Four of these carry a toy truck across a classroom table. Each sits on the end of a 5 mm wooden axle whose centre runs 25 mm above the table. The axle turns in the chassis, so the wheel must be fixed to it and must also keep it from sliding out.

Measured from the truck's centreline, the chassis wall is at 38 mm, the wheel's inner face belongs at 41 mm and the axle ends at 47 mm. The axles are 100 mm apart.

With its cargo the truck weighs about 95 g. When the body tips, nearly all of that can rest on the rear pair, so count on 0.5 N per wheel. It should roll without visible hop. Use is indoors and dry, and pupils do the fitting without tools. At 10,000 trucks a year that makes 40,000 wheels.

An axle height of 25 mm sets the diameter at 50 mm. With only 0.5 N to carry, a plain disc of 2 mm board is enough, and it packs flat.

Hop comes from a bore that is off centre. I have the die cut rim and bore in one stroke, so their positions depend on the tool and not on a second set-up. At 40,000 a year a die is well used.

The bore is 5.1 mm, which leaves 0.05 mm all round the axle for glue. Two millimetres of board gives a short seat, so the pupil has to hold the wheel square while it sets. With its outer face at 43 mm, 4 mm of axle stands proud, enough for a bead of glue around it.

The part in CadQuery (millimetres):

```python
"""Wheel, drawn lying flat. The origin is the middle of its inner face, and +z points outward along the axle."""

import cadquery as cq

WHEEL_D = 50
WHEEL_T = 2
WHEEL_BORE = 5.1  # leaves room for glue

result = (
    cq.Workplane("XY")
    .circle(WHEEL_D / 2)
    .circle(WHEEL_BORE / 2)
    .extrude(WHEEL_T)
)
```
